Needed: the closed rear end of a 32 mm air cylinder, which is also the stop for the returning piston. Depths run inward from the cover's face on the circlip's side, with the cover on its shoulder.
- Housing bore 34, stepping down to 32 at a shoulder 3.4 deep.
- The O-ring lies in the housing, 1.7 deep, in a groove 36.3 across; its cord is 1.5. The cover is pushed in past it.
- A size 34 circlip holds the cover. It lies 0.2 outside that face, until air presses the cover out against it.
- The piston's urethane ring, 20.7 to 28.8 across, lands 4.2 deep. A 20 mm hub, 0.8 behind the ring's face, may follow as the ring is squeezed.
- Air enters through the bore wall just inside that plane and must reach the piston.
- 2.5 kN at the stop, 15 bar proof, 10,000 a year.

The cover is a stepped disc, so it is turned from 6061-T6 bar and anodised.

The flange is 33.9 across and 3.4 long, and rests between shoulder and circlip. It squeezes the O-ring to 1.2 mm, a fifth. A 30 degree lead of 0.4 on its inner edge enters the ring without cutting it.

A 30 mm boss brings the stop face to 4.2 and leaves 1 mm round it for the air. A recess, 21 across and 1 deep, takes the piston's hub, so the stop always stays on urethane.

Outside, a 22 mm hub stands out 2 mm within the circlip. With it the middle is 5.2 thick in spite of the recess. Shear at the boss is 2,500 / (π × 30 × 3.4) = 8 MPa.

CAD program (build123d, mm):

```python
"""Head cover. z = 0 faces the retaining ring; the boss meets only the bumper, and leaves a ring of room for the air."""

import math
from build123d import *

BODY_L = 88
STROKE = 35
EDGE, RIM = 0.4, 0.3  # chamfers on edges and mouths, and on the covers' rims
LEAD_ANGLE = 30
DRILL_POINT = 140  # angle of a drill's point; the recess has a flat floor instead
COVER_D = 34
RING_T = 1.5
RING_EDGE = 2.6  # from an end face to the ring groove, DIN 472
COVER_FLOAT = 0.2  # between a ring and its cover, until the air presses the cover out
RING_SEAT = RING_EDGE + RING_T + COVER_FLOAT  # from an end face to the cover on its shoulder
COVER_PLAY = 0.1  # off the covers' diameter; the coats take half of it
COLLAR_L = 10.2
SPACER_ID = 21
SPACER_L = 15
HEAD_FLANGE, HEAD_BOSS_D = 3.4, 30
HEAD_LEAD = 0.4  # leads the head cover into its gasket
HEAD_RECESS_D, HEAD_RECESS_DEEP = SPACER_ID, 1  # takes the piston's hub while the bumper is squeezed, as the spacer's bore does
HEAD_HUB_D, HEAD_HUB_H = 22, 2  # stands out inside the retaining ring
PISTON_DRUM = 10.6
BUMPER_T = 2.2
SPACER_Y = RING_SEAT + COLLAR_L
PISTON_Y = SPACER_Y + SPACER_L + BUMPER_T  # front face of the drum
HEAD_STOP_Y = PISTON_Y + PISTON_DRUM + BUMPER_T + STROKE
HEAD_COVER_T = BODY_L - RING_SEAT - HEAD_STOP_Y


def tan(degrees):
    return math.tan(math.radians(degrees))


def point_length(d):
    """Length of a drill's point."""
    return d / 2 / tan(DRILL_POINT / 2)


def stepped_hole(steps, mouth=0, pointed=True):
    """The room of a hole along +z from its mouth: steps are (diameter, depth), mouth is a 90 degree countersink."""
    first, (last, bottom) = steps[0][0], steps[-1]
    depth = max(mouth - first, 0) / 2
    points = [(0, 0), (mouth / 2, 0)] if mouth else [(0, 0)]
    for d, deep in steps:
        points += [(d / 2, depth), (d / 2, deep)]
        depth = deep
    with BuildPart() as hole:
        with BuildSketch(Plane.XZ):
            Polygon(*points, (0, bottom + pointed * point_length(last)), align=None)
        revolve(axis=Axis.Z)
    return hole.part


def into(at, along):
    """Where a hole starts, and the way it runs."""
    return Plane(origin=at, z_dir=along).location


r, boss, hub = (COVER_D - COVER_PLAY) / 2, HEAD_BOSS_D / 2, HEAD_HUB_D / 2
recess = stepped_hole([(HEAD_RECESS_D, HEAD_RECESS_DEEP)], HEAD_RECESS_D + 2 * RIM, pointed=False)
with BuildPart() as cover:
    with BuildSketch(Plane.XZ):
        Polygon((0, -HEAD_HUB_H), (hub - EDGE, -HEAD_HUB_H), (hub, EDGE - HEAD_HUB_H), (hub, 0), (r - RIM, 0), (r, RIM),
                (r, HEAD_FLANGE - HEAD_LEAD / tan(LEAD_ANGLE)), (r - HEAD_LEAD, HEAD_FLANGE), (boss, HEAD_FLANGE),
                (boss, HEAD_COVER_T - EDGE), (boss - EDGE, HEAD_COVER_T), (0, HEAD_COVER_T), align=None)
    revolve(axis=Axis.Z)
    with Locations(into((0, 0, HEAD_COVER_T), (0, 0, -1))):
        add(recess, mode=Mode.SUBTRACT)

result = cover.part
```
